- Half of a lockable hinge in a scooter's frame. Two equal halves face each other across a toothed ring.
- Datum: the mounting face and the middle of it. The pivot lies 36 mm above, and the mate swings up to 93 degrees each way.
- Ring: 24 face teeth between 9.5 and 16.3 mm radius, mean plane 5 mm from the hinge's middle, flanks 30 degrees from the pivot's axis, tips 1.05 mm high at the outer end. A smooth band of 16.5 mm inner radius reaches 6.1 mm from the middle.
- Pivot bolt: M8, tightened to 16 kN, usually with a cap head on one half and a nut on the other.
- Foot: stands on a 40 x 40 mm profile end with an M8 thread in its core, good for 16 kN, and 8.2 mm slots. Some neighbours have a 7.6 mm wide, 6 mm long tab at the edge instead.
- Worst moment about the pivot: 215 N m.
- 60,000 a year, outdoors.

A moment of 215 N m at the teeth's 12.9 mm mean radius is 16.7 kN, or about 75 MPa on the flanks that the foot's channel leaves, under a lasting 16 kN clamp. Nylon would creep, and 60,000 a year pays for a tool, so the half is die-cast in A380.

One offset ear makes both halves the same casting. Its 13.7 mm hexagon pocket takes either an M8 nut or a cap head. Tooth roots are 1.35 mm deep against 1.05 mm tips, so the flanks bear first.

The foot has a raised pad 39 mm square. At 215 N m the central M8 sees 215 / 0.0195 = 11 kN, less than its 16 kN. A channel gives access to that screw, at the price of four teeth, cut almost to the root, and of the inner ends of four more. A tab on one side and a notch on the other stop the foot from turning. Cores from below hollow the foot and make the ear a box, which keeps the walls even.

The part in CadQuery (millimetres):

```python
"""Hinge half."""

import math
import cadquery as cq

DRAFT = 0.7
CAST_DRAFT = 1.5
WALL = 3
M8_HOLE = 8.4
GRID = 40
HALF = 20
SLOT = 8.2
KEY, TAB = 7.6, 6
BASE, REACH, KNUCKLE, RING = 18, 36, 35, 10
EAR, EAR_FACE, SCREW_SEAT, BOLT_SEAT = 18.5, 6.4, 9, 11.2
TEETH, TOOTH_IN, TOOTH_OUT, TOOTH_FLANK, TOOTH_TIP, TOOTH_ROOT = 24, 9.5, 16.3, 30, 1.05, 1.35  # tip and root from the mean plane, at the outer end


def tan(degrees):
    return math.tan(math.radians(degrees))


def rounded(width, height, radius):
    return cq.Sketch().rect(width, height).vertices().fillet(radius)


def both_sides(half):
    """The points of a half outline, and their mirror images about the y axis."""
    return half + [(-x, y) for x, y in half[::-1]]


def pull_both(sketch, start, middle, end, draft):
    """Widest at the parting, and drafted away from it on both sides."""
    parting = cq.Workplane("YZ", origin=(middle, 0, 0)).placeSketch(sketch)
    return parting.extrude(start - middle, taper=draft).union(parting.extrude(end - middle, taper=draft))


CELL_RIB, CELL_OUT, BOSS = 2.7, HALF - WALL, 9.2  # half the width of a screw's boss


def core_cells(body, depth, short, draft):
    """Cores a connector out from its mounting face: eight cells round the screw's boss."""
    middle, size, between = (BOSS + CELL_OUT) / 2, CELL_OUT - BOSS, 2 * (BOSS - CELL_RIB)
    for x, y in [(a, b) for a in (-1, 0, 1) for b in (-1, 0, 1) if a or b]:
        cell = rounded(size if x else between, size if y else between, 0.8)
        body = body.cut(
            cq.Workplane("XY", origin=(x * middle, y * middle, 0))
            .placeSketch(cell)
            .extrude(short if (x, y) == (-1, 0) else depth, taper=draft)
        )
    return body


def tooth_gap(outer):
    """One groove of a Hirth coupling that faces +z: its flanks and its root meet the axis in the mean plane z = 0."""
    def section(r):
        root, top, half = -TOOTH_ROOT * r / TOOTH_OUT, (TOOTH_TIP + 0.1) * r / TOOTH_OUT, r * tan(90 / TEETH)
        points = both_sides([(half + z * tan(TOOTH_FLANK), z) for z in (root, top)])
        return cq.Wire.makePolygon([cq.Vector(r, y, z) for y, z in points], close=True)
    return cq.Solid.makeLoft([section(TOOTH_IN - 1), section(outer)], True)


INNER_TIP, EAR_PARTING = TOOTH_TIP * TOOTH_IN / TOOTH_OUT, 8
EAR_CORE, EAR_CORES, CHANNEL, CHANNEL_END = (10.2, 15), [(-12.2, 4.6, 33), (0, 7, 25.5), (12.2, 4.6, 33)], 13.7, 7.7

r, bevel, pad = KNUCKLE / 2, 3, 0.5

# the base, with a raised pad as its mounting face
profile = both_sides([(HALF, 0), (HALF, BASE - bevel), (HALF - bevel, BASE)])
p = pull_both(cq.Sketch().polygon(profile + profile[:1]), -HALF, EAR_PARTING, HALF, 1)
p = p.cut(cq.Workplane("XY", origin=(0, 0, -1)).rect(2 * GRID, 2 * GRID).extrude(1 + pad))
p = p.union(cq.Workplane("XY").rect(GRID - 2 * pad, GRID - 2 * pad).extrude(pad))

# the ear
neck = cq.Sketch().push([(0, (BASE - 1 + REACH) / 2)]).rect(2 * r - 1, REACH - BASE + 1)
knuckle = cq.Sketch().push([(0, REACH)]).circle(r)
ear = pull_both(neck, EAR_FACE, EAR_PARTING, EAR, CAST_DRAFT).union(
    pull_both(knuckle, EAR_FACE, EAR_PARTING, EAR, CAST_DRAFT)
)
p = p.union(ear)

# the toothed ring
mean = cq.Location(cq.Plane(origin=(RING / 2, 0, REACH), xDir=(0, 0, 1), normal=(-1, 0, 0)))
ring = (
    cq.Workplane("XZ")
    .polyline([(TOOTH_IN, INNER_TIP), (TOOTH_OUT, TOOTH_TIP), (TOOTH_OUT, RING / 2 - EAR_FACE), (TOOTH_IN, RING / 2 - EAR_FACE)])
    .close()
    .revolve(360, (0, 0, 0), (0, 1, 0))
)
p = p.union(cq.Workplane(obj=ring.val().moved(mean)))
gap = tooth_gap(TOOTH_OUT + 0.3)
p = p.cut(cq.Compound.makeCompound([
    gap.moved(mean * cq.Location(cq.Vector(0, 0, 0), cq.Vector(0, 0, 1), k * 360 / TEETH)) for k in range(TEETH)
]))

outside = cq.Workplane("YZ", origin=(EAR, 0, REACH))
p = p.cut(outside.polarArray(12.3, 30, 120, 3).circle(2).extrude(BOLT_SEAT - EAR, taper=3))
# for an M8 nut, or the head of an M8 cap screw
p = p.cut(
    cq.Workplane("YZ", origin=(EAR, 0, REACH))
    .polygon(6, 13.7 / math.cos(math.radians(30)))
    .extrude(BOLT_SEAT - EAR, taper=CAST_DRAFT)
)
p = p.cut(
    cq.Workplane("YZ", origin=(BOLT_SEAT, 0, REACH))
    .circle((M8_HOLE + 0.3) / 2)
    .extrude(EAR_FACE - BOLT_SEAT, taper=CAST_DRAFT)
)

# a channel for the head of the foot's M8 screw, or for the flats of its nut
low, high = SCREW_SEAT - 0.25, BASE + 0.6
p = p.cut(
    cq.Workplane("YZ", origin=(-HALF, 0, (low + high) / 2))
    .rect(CHANNEL, high - low)
    .extrude(CHANNEL_END + HALF, taper=0.5)
)
# the way in for that head cuts four teeth almost to the root, and the inner ends of four more
p = p.cut(
    cq.Workplane("XY", origin=(0, 0, BASE + 0.3))
    .circle((CHANNEL - 0.5) / 2)
    .extrude(REACH + r - BASE - 0.3)
)

p = core_cells(p, BASE - 3.5, SCREW_SEAT - 3.5, 2)
for y, width, top in EAR_CORES:
    height, (x0, x1) = top - BASE + 4, EAR_CORE
    taper = height * tan(2)
    wide = rounded(x1 - x0, width, 1.2)
    narrow = rounded(x1 - x0 - 2 * taper, width - 2 * taper, 1.2)
    p = p.cut(
        cq.Workplane("XY", origin=((x0 + x1) / 2, y, BASE - 4))
        .placeSketch(wide, narrow.moved(cq.Location(cq.Vector(0, 0, height))))
        .loft(ruled=True)
    )

p = p.cut(cq.Workplane("XY").circle((M8_HOLE + 0.6) / 2).extrude(SCREW_SEAT, taper=1.75))
p = p.cut(cq.Workplane("XY").circle((M8_HOLE + 1.4) / 2).extrude(1, taper=45))

# the tab that enters a slot of the profile and keeps the connector from turning
y0, y1 = -HALF + 0.3, -CELL_OUT - 0.1
p = p.union(cq.Workplane("XY").center(0, (y0 + y1) / 2).rect(KEY, y1 - y0).extrude(-TAB, taper=DRAFT))

# room for the tab of the connector that is screwed against this one
y0, y1 = CELL_OUT - 0.5, HALF + 2
p = p.cut(cq.Workplane("XY").center(0, (y0 + y1) / 2).rect(SLOT, y1 - y0).extrude(TAB + 0.3, taper=DRAFT))

result = p
```
